Three live motor terminals stand between a drone's controller and its spinning motor. Cover them against fingers, tools and direct spray; a dealer must be able to reach them.

Datum: motor axis, on the controller's plate; x outward along the arm.

- Terminals at x = −77.5, y = −12, 0 and 12, topped at z = 9.5. They stand in a block that spans x = −82.5 to −69.5 and y = ±25. Ring lugs on them have bare 6.7 mm barrels, which point to the motor, end at x = −61.5 and reach up to z = 16.25.
- Partition walls between them reach z = 15.5.
- Two M3 threaded posts at x = −77.5, y = ±21.5, with tops at z = 18.
- The controller's case ends at x = −85; its terminal neck, 28 mm wide and 9.5 high, comes through there.
- The motor turns inside a radius of 60.5 mm.
- Must insulate at 59 V. 4,800 a year.

The cover has to insulate and come off easily, so it is an open-bottomed box in glass-filled nylon, held by two M3 screws through its roof. The roof rests on the posts at z = 18, above the partitions and screw heads.

Its motor side ends at x = −61.8. That leaves 1.3 mm to the spinning bell, and the box still lifts straight up past it.

Four gaps open at the lower edge: one clears the terminal neck, and three fit round the sleeved lug barrels with 0.3 mm to spare. Because they are open below, the cover goes on after the leads are screwed down. They also mean that it sheds spray but isn't watertight.

The cover alone can't keep fingers and tools off live metal: the bare barrels stick out at least 0.3 mm past its motor side, and the gaps are open beneath them. The leads' designer is therefore asked for a heat-shrink sleeve over the whole of each barrel, at most 0.8 mm thick once shrunk, that reaches 8 mm onto the lead's insulation and ends short of the motor's windings. The cover mustn't be relied on until all three sleeves are on.

A sleeved barrel is up to 8.3 mm thick and reaches up to z = 17.05. The three gaps are therefore 8.9 mm wide at the top and end at z = 17.4; cut for bare barrels, at 7.3 mm and z = 16.5, they would jam on the sleeves. The strips of wall between them are still 2.5 mm wide at the foot. A finger or tool pushed straight in under a sleeve, below z = 8.75, meets the terminal block, which stands to z = 9.5. Only a wire thinner than 2 mm can slip straight in beside a sleeve and reach a lug.

Walls are 2 mm with 1° of draft. The mould's core shuts off the gaps and screw holes, so it needs no slides.

CAD program (OpenSCAD, mm):

```openscad
// Lead cover. Roofs the phase terminals, and lifts off past the bell; it stands on the controller's plate, at z = 0.

$fn = 96;
eps = 0.01;

ESC_TO = -85;
ESC_W = 58;
ESC_H = 21;
BELL_D = 121;
BOTH = [1, -1];

PHASE_Y = [-12, 0, 12];
TERMINAL_X = -77.5;
TERMINAL_H = 9.5;
TERMINAL_NECK = 14;
LUG_T = 1.1;
LUG_BORE = 4.5;
LUG_SLEEVE = 0.8;                               // heat-shrink on each lug's barrel, at its thickest
LEAD_COVER_TO = -BELL_D / 2 - 1.3;
LEAD_COVER_WALL = 2;
LEAD_COVER_SCREW = 21.5;
LEAD_COVER_ROOF = ESC_H - 1 - LEAD_COVER_WALL;
DRAFT = 1;

barrel = LUG_BORE + 2 * LUG_T;

// A drafted gap in the foot of a wall, cut from x over a length.
module gateway(x, length, y, half, high, radius = 1) {
    slope = 0.3 / (high + 1);
    corner = half + radius * slope - radius * sqrt(1 + slope * slope);
    translate([x, 0, 0])
        rotate([90, 0, 90])
            linear_extrude(length)
                hull() {
                    polygon([[y - half - 0.3, -1], [y + half + 0.3, -1], [y, high - radius]]);
                    for (side = BOTH)
                        translate([y + side * corner, high - radius])
                            circle(radius);
                }
}

// One corner of the body: a drafted post with a rounded top edge.
module corner_post(radius, high, round_r, below) {
    round_x = radius - (high - round_r) * tan(DRAFT) - round_r / cos(DRAFT);
    steps = 24;
    rotate_extrude()
        polygon([
            [0, -below],
            [radius + below * tan(DRAFT), -below],
            for (i = [0:steps])
                let (a = DRAFT + (90 - DRAFT) * i / steps)
                    [round_x + round_r * cos(a), high - round_r + round_r * sin(a)],
            [0, high]
        ]);
}

module lead_cover_body(inset = 0, below = 0) {
    radius = 4 - inset;
    hull()
        for (x = [ESC_TO + 0.1 + inset + radius, LEAD_COVER_TO - inset - radius], side = BOTH)
            translate([x, side * (ESC_W / 2 - 0.5 - inset - radius), 0])
                corner_post(radius, LEAD_COVER_ROOF + LEAD_COVER_WALL - inset, 3 - inset, below);
}

module screw_hole(d, length) {
    translate([0, 0, -eps])
        cylinder(h = length + 2 * eps,
                 r1 = d / 2 + eps * tan(DRAFT),
                 r2 = d / 2 - (length + eps) * tan(DRAFT));
}

difference() {
    lead_cover_body();
    lead_cover_body(LEAD_COVER_WALL, below = eps);
    gateway(ESC_TO, 4, 0, TERMINAL_NECK + 0.4, TERMINAL_H + 0.4);
    for (y = PHASE_Y)
        gateway(LEAD_COVER_TO - 4, 5, y, barrel / 2 + LUG_SLEEVE + 0.3, TERMINAL_H + barrel + LUG_SLEEVE + 0.4, 3);
    for (side = BOTH)
        translate([TERMINAL_X, side * LEAD_COVER_SCREW, LEAD_COVER_ROOF])
            screw_hole(3.5, LEAD_COVER_WALL);
}
```
